This hub passes a holding brake's 3.4 N m from its friction disc to a motor shaft. Datum: the shaft shoulder that the hub stops against, z away from it, mm.

- Shaft: seat 20.028 to 20.041 across, shoulder 23 across; key 6 x 6 x 12, its top 12.5 from the axis. The hub is pressed on.
- Friction disc: hexagon hole 30.1 across flats, its corners rounded to 17.1 from the axis, z 7.2 to 14.2, with a 0.8 lead-in at the near end. It must slide freely by a few tenths, with as little turning play as that allows.
- A brake plate with a 22 bore starts at z 14.7; the hub must not touch it.
- The closed brake is slid over the hub without force.
- Dry, up to about 100 °C.
- 20,000 a year.

The disc's play decides the brake's backlash, so the hub's flats must be accurate. Drawn hexagon bar of this size may vary by 0.13 mm, more than the 0.1 mm of play wanted. I turn the hub from round C45 and mill the flats to 30 mm.

Milling needs something to hold. The first 6 mm stay round, 34 mm across, as a collar for the jaws. It ends 1.2 mm ahead of the disc.

The flats run from z 6 to 14, so the hub stops 0.7 mm short of the plate. Its far end tapers to 29 mm over 1.5 mm, and the brake finds its way on. Between this taper and the disc's own lead-in, the full section bears over 4.5 mm. The 34 mm turned diameter also trims the hexagon's corners, which clear the disc's rounded ones.

The bore is 20 H7, tight on the shaft, and a broached keyway clears the key's top by 0.3 mm.

The model, in build123d:

```python
"""Brake hub."""

from build123d import *

LEAD_IN = 0.4
HUB_SEAT = 20
HUB = (30, 14)  # across flats, length
HUB_D = 34  # over the hexagon's corners and the collar
HUB_COLLAR = 6  # stays round ahead of the disc: the hub is held on it while its flats are milled
HUB_NOSE = (29, 1.5)  # end diameter and length of its lead-in
HUB_KEYWAY = 12.8
HUB_KEYWAY_W = 6.03


def outline(points, plane=Plane.XY):
    """A closed outline through (x, y) or (x, y, corner radius)."""
    area = sum(a[0] * b[1] - b[0] * a[1] for a, b in zip(points, points[1:] + points[:1]))
    with BuildSketch(plane) as sketch:
        Polygon(*[p[:2] for p in (points if area > 0 else points[::-1])], align=None)
        for x, y, radius in [p for p in points if len(p) == 3]:
            fillet(sketch.vertices().sort_by_distance((x, y, 0))[0], radius)
    return sketch.sketch


def turned(points):
    """The half section of a turned outline."""
    return outline([(p[0] / 2, *p[1:]) for p in points], Plane.XZ)


HUB_FRONT = [(HUB_D - 2 * LEAD_IN, 0), (HUB_D, LEAD_IN)]
HUB_REAR = [(HUB_NOSE[0], HUB[1]), (HUB_D, HUB[1] - HUB_NOSE[1])]

with BuildPart() as hub:
    revolve(turned([(HUB_SEAT + 1, 0), *HUB_FRONT, *HUB_REAR[::-1], (HUB_SEAT, HUB[1]), (HUB_SEAT, 0.5)]), Axis.Z)
    with BuildSketch(Plane.XY.offset(HUB_COLLAR)):
        Circle(HUB_D)
        RegularPolygon(HUB[0] / 2, 6, major_radius=False, mode=Mode.SUBTRACT)
    extrude(amount=HUB[1] - HUB_COLLAR, mode=Mode.SUBTRACT)
    Box(HUB_KEYWAY, HUB_KEYWAY_W, HUB[1], align=(Align.MIN, Align.CENTER, Align.MIN), mode=Mode.SUBTRACT)

result = hub.part
```
